- Job: one of four feet that carry a drone's equipment deck, and the battery above it, on the belly shell.
- Datum: the body's centre and the belly's inner face; r outward, z up.
- Deck: underside at z = 24.4. An M3 stud comes down through a 3.8 mm hole in it at r = 77.7 and reaches 4 mm below.
- Belly: PC-ABS, flat to r = 64, then curving up to about z = 3 at the stud's axis.
- Backing plate: bonded to the belly, top at z = 2, edge at r = 59. It has 4 mm holes at r = 43 and 55.
- Room: on the front pair a circuit board passes at z = 10, its edge 10 mm from the stud's axis. One of the board's 6 mm spacers stands on the backing plate at r = 53, its axis 8.2 mm to the side of the line through the two peg holes.
- Load per foot: 10 N down at full thrust; 9 N sideways and 12 N up or down in a hard landing.
- 480 a year.

The stud stands over the curved part of the belly, where nothing fixes a block's place or height. So the block reaches inward: a foot 9 mm wide and 3 mm thick runs onto the flat backing plate. Two 3.8 mm pegs in the plate's holes give position and direction, and the foot's underside gives the height. The pegs have 0.1 mm of play a side, which grows to 0.1 + 0.2 × 22.7 / 12 = 0.48 mm at the stud, and the deck's holes leave the studs only 0.4 mm. So the inserts go in first, and the bare deck is screwed to all four blocks while their glue sets. The glue under the curved base only has to fill its 0.15 mm.

The body is a cone, about 9 mm in radius where it meets the belly and 5.5 mm at the deck. The wide base spreads the load on thin shell; the taper leaves 2 mm to the circuit board's edge. The top has a 4 mm hole, 7 mm deep, for an M3 insert, with 3.5 mm of nylon round it.

Loads of about 10 N are slight for this section. Powder-printed PA12 is chosen for the base, which copies the belly's curve without a tool.

CAD program (build123d, mm):

```python
"""Deck block. One of four that stand on the belly and carry the equipment deck; the pegs in its foot give it place and the foot itself its height.
The origin is the body's centre at the seam between the two shells, 71.9 above the belly's inner face; x runs outward through the stud's axis.
BELLY, DECK_Z, SEAM and the other heights among the constants are above the ground."""

import math
from bisect import bisect
from functools import cache
from build123d import *

ROTOR_XY = 250
ARM = ROTOR_XY * math.sqrt(2)
ARM_ANGLES = (-135, -45, 45, 135)  # front right, front left, rear left, rear right
SEAM = 229.5
WALL = 1.6
BOND = 0.15
FLANK, FLANK_R = 98, 160  # the four concave flanks: distance from the centre, radius
NECK, NECK_R, POD_R = (314, 11.5), 60, 25.5
SEAT, BELLY, POD_FLOOR = 253, 156, 219.5
RIM = 264
FLANK_DRAFT = 8
ARM_TOP = [(152, 251), (170, 249.7), (296, 240.4), (308, 239.5)]
ARM_BOTTOM = [(164, 211), (180, 212.2), (296, 220.5), (310, 221.5)]
SKINS = {
    "upper": dict(side=1, stand=0,
                  crown=[(0, RIM), (116, RIM), (126, RIM), (138, 252), *ARM_TOP, (316, 239.5), (326, SEAT), (332, SEAT), (400, SEAT)],
                  walls=[(0, FLANK_DRAFT, 3), (110, FLANK_DRAFT, 3), (165, 18, 6), (265, 19.5, 4.8), (300, 20, 3.2), (335, 8, 2), (400, 8, 2)]),
    "lower": dict(side=-1, stand=0,
                  crown=[(0, BELLY), (58, BELLY), (70, BELLY), (96, 166), (122, 185), (144, 205), *ARM_BOTTOM, (326, POD_FLOOR), (334, POD_FLOOR), (400, POD_FLOOR)],
                  walls=[(0, 10, 7), (110, 12, 8), (160, 20, 7), (240, 25, 5.5), (300, 25, 3.2), (340, 32, 2.2), (400, 32, 2.2)]),
    "hatch": dict(side=1, stand=2.2,
                  crown=[(0, 300), (24, 300), (68, 295), (106, 285.5), (127, 273), (141, 260), (156, 255.5), (190, 250), (400, 250)],
                  walls=[(0, FLANK_DRAFT, 8), (110, FLANK_DRAFT, 8), (165, 16, 4), (400, 16, 2)]),
}
PLATE_T = 2
FLOOR = BELLY + WALL
PEGS, PEG_HOLE, BLOCK_FOOT = (43, 55), 4, (9, 3)  # each deck block is pegged into the belly plate at these radii
DECK_Z = 182
POST_XY = (44, 64)
HIGH = (Align.CENTER, Align.CENTER, Align.MAX)


def between(rows, x):
    """The row of a table at x."""
    k = min(max(bisect(rows, (x,)), 1), len(rows) - 1)
    a, b = rows[k - 1], rows[k]
    return [p + (q - p) * (x - a[0]) / (b[0] - a[0]) for p, q in zip(a[1:], b[1:])]


def smooth(points, degree):
    """A fair curve inside its control polygon."""
    spans = len(points) - degree
    return Edge.make_bspline(points, [0] * degree + list(range(spans + 1)) + [spans] * degree, degree)


@cache
def plan(out=0.0):
    """One eighth of the outline at the seam, from the middle of a flank to the tip of an arm, moved outward by out."""
    centre, neck, pod = Vector(1, 1).normalized() * (FLANK + FLANK_R), Vector(NECK), Vector(ARM, 0)
    taper = math.atan2((centre - neck).Y, (centre - neck).X) + math.asin(FLANK_R / (centre - neck).length) - math.pi
    flare = math.asin(POD_R / (pod - neck).length) - math.atan2(neck.Y, ARM - neck.X)
    mean = (taper + flare) / 2
    with BuildLine() as line:
        flank = JernArc(Vector(1, 1).normalized() * (FLANK + out), (1, -1), FLANK_R - out, 45 + math.degrees(taper))
        arm = FilletPolyline(flank @ 1, neck + Vector(-math.sin(mean), math.cos(mean)) * out / math.cos(flare - mean),
                             pod + Vector(-math.sin(flare), math.cos(flare)) * (POD_R + out), radius=NECK_R - out)
        RadiusArc(arm @ 1, (ARM + POD_R + out, 0), POD_R + out)
    return line.edges().sort_by(Axis.X)


@cache
def crown(name, grow=0.0):
    """A skin's turned profile as (radius, distance from the seam), moved outward by grow."""
    line = smooth([(r, (z - SEAM) * SKINS[name]["side"]) for r, z in SKINS[name]["crown"]], 2)
    return [tuple(line @ (k / 800) + Vector(0, 0, 1).cross(line % (k / 800)) * grow)[:2] for k in range(801)]


def crown_z(name, radius, grow=0.0):
    return between(crown(name, grow), radius)[0] * SKINS[name]["side"]


@cache
def skin_faces(name, grow=0.0, base=0.0, flare=0.0):
    """A skin, moved outward by grow, from base above the seam: a loft through ribs that rise from the outline as a drafted wall and blend into the crown.
    flare rounds their feet outward. Gives its faces and their lower edge."""
    form, ribs = SKINS[name], []
    on_crown = lambda p: Vector(p.X, p.Y, abs(crown_z(name, math.hypot(p.X, p.Y), grow)))
    for edge, count in zip(plan(), (28, 14, 8, 5, 12)):
        way = 1 if (edge @ 0).X < (edge @ 1).X else -1
        for k in range(bool(ribs), count + 1):
            t = k / count if way > 0 else 1 - k / count
            point, inward = edge @ t, (edge % t).cross(Vector(0, 0, way))
            draft, blend = between(form["walls"], point.X)
            blend += grow / 2
            up = inward * math.tan(math.radians(draft)) + Vector(0, 0, 1)
            foot = shoulder = point - inward * (form["stand"] + grow) / math.cos(math.radians(draft))
            for _ in range(12):
                shoulder = foot + up * on_crown(shoulder).Z
            ridge = point.X - inward.X * point.Y / inward.Y if point.Y > 1e-3 else ARM
            run = Vector(ridge + max(point.X - ARM + POD_R, 0) / 10 - shoulder.X, -shoulder.Y)
            near = blend / run.length
            head = shoulder - up.normalized() * blend
            start = [foot - inward * flare, foot, foot + up * flare] if flare else [foot + up * base]
            rib = [*start, (foot + head) / 2, head, shoulder, *(on_crown(shoulder + run * s) for s in (near, *(2 * near + (1 - 2 * near) * i / 13 for i in range(14))))]
            ribs.append(Wire(smooth([(p.X, p.Y, p.Z * form["side"]) for p in rib], 3)))
    eighth = Shell.make_loft(ribs).face()
    faces = [face.rotate(Axis.Z, a) for face in (eighth, eighth.mirror(Plane.XZ)) for a in ARM_ANGLES]
    return faces, Wire([min(f.edges(), key=lambda e: abs(e.center().Z)) for f in faces])


@cache
def skin(name, grow=0.0):
    """The solid between a skin and the seam plane."""
    faces, edge = skin_faces(name, grow)
    return Solid(Shell([*faces, Face(edge)]))


def level(z):
    """A level plane in the shells' coordinates, whose origin is the centre of the seam."""
    return Plane.XY.offset(z - SEAM)


with BuildPart() as part:
    with Locations((math.hypot(*POST_XY), 0, DECK_Z - SEAM)):
        Cone(10, 5.5, DECK_Z - BELLY, align=HIGH)
        Cylinder(2, 7, align=HIGH, mode=Mode.SUBTRACT)
    add(skin("lower", -WALL - BOND).rotate(Axis.Z, -math.degrees(math.atan2(POST_XY[1], POST_XY[0]))), mode=Mode.INTERSECT)
    with BuildSketch(level(FLOOR + PLATE_T)):
        SlotArc(Edge.make_line((PEGS[0], 0), (math.hypot(*POST_XY) - BLOCK_FOOT[0], 0)), BLOCK_FOOT[0])
    extrude(amount=BLOCK_FOOT[1])
    with Locations(*((r, 0, FLOOR + PLATE_T - SEAM) for r in PEGS)):
        Cylinder(PEG_HOLE / 2 - 0.1, PLATE_T - 0.3, align=HIGH)
    chamfer(part.edges().filter_by(GeomType.CIRCLE).group_by(Axis.Z)[0], 0.3)

result = part.part
```
